- Closes the outer end of an exhaust silencer. It comes off with one screw when the porous element is cleaned.
- Datum: the end of the element, a tube of 31 x 38 mm, which the cap must cover.
- A slotted sleeve round the element, 41 outside, ends 0.7 short of the datum. The cap centres it. The sleeve's slots begin 8.1 back from the datum and must stay open.
- An M6 screw passes through on the axis, with a washer of 12 outside. Inside, a spacer tube of 10 x 6.4 ends at the datum and takes the screw's force.
- Worst load: with the element wholly blocked, 7 bar on its 31 mm bore.
- Needed: 20,000 a year, for indoor use with dust and occasional splashes.

A shallow round cup can be drawn from sheet in one stroke. The blank is about 51 mm for a cup of 43, a ratio of 1.2, which is an easy draw. I use 0.8 mm DC01 steel, which draws well, and plate it with zinc.

The inside is 41.4 across, 0.2 a side more than the sleeve. The skirt reaches 5.2 back from the element's end. It overlaps the sleeve by 4.5 and stops 2.9 before the first slots. The inside corner has a radius of 0.8, the sheet's own thickness, which DC01 takes in so shallow a draw. The sleeve's edge asks for it. A radius of 1.6 would be kinder to the draw, but it would meet that edge 0.12 before the cap is home, and that would keep the rim off the element. 1.2 would leave only 0.16. With 0.8 the edge stops 0.43 clear of the corner, which covers the usual ±0.3 on the sleeve's length.

The 6.4 mm hole passes the M6 screw. The sheet is gripped between washer and spacer, so tightening does not bend it.

A wholly blocked element is the weak case. It puts 755 mm² x 0.7 MPa = 0.53 kN on the cap, which is held only under the 12 mm washer. I expect the sheet to dish and let air out over the element's end. That part of the brief is missed, so the element has to be cleaned in time.

The part in build123d (millimetres):

```python
"""Silencer cap."""

from math import radians, tan
from build123d import *

SLEEVE_D = 41
CAP_T, CAP_H, CAP_R, CAP_HOLE = 0.8, 6, 0.8, 6.4        # the inside corner, CAP_R, clears the sleeve's edge
Z = Vector(0, 0, 1)
ADD = Mode.ADD
CUT = Mode.SUBTRACT


def turned(profile, at=(0, 0, 0), way=Z, mode=ADD):
    """A profile of (diameter, height) revolved about an axis."""
    face = Face(Wire.make_polygon([(d / 2, 0, h) for d, h in profile]))
    add(Plane(at, z_dir=way) * Solid.revolve(face, 360, Axis.Z), mode=mode)


def pin(at, way, d, length, angle=0, mode=CUT):
    """A round hole or boss, narrowing by the draft angle."""
    turned([(0, 0), (d, 0), (d - 2 * length * tan(radians(angle)), length), (0, length)], at, way, mode)


def cup(d, depth, r):
    """A round with its top at z = 0 and a rounded upper edge."""
    with BuildPart() as p:
        pin((0, 0, 0), -Z, d, depth, mode=ADD)
        fillet(p.edges().sort_by(Axis.Z)[-1], r)
    return p.part


CAP_ID = SLEEVE_D + 0.4

with BuildPart() as p:
    add(Pos(0, 0, CAP_T) * cup(CAP_ID + 2 * CAP_T, CAP_H, CAP_R + CAP_T))
    add(cup(CAP_ID, CAP_H, CAP_R), mode=CUT)
    pin((0, 0, 0), Z, CAP_HOLE, CAP_T)

result = p.part
```
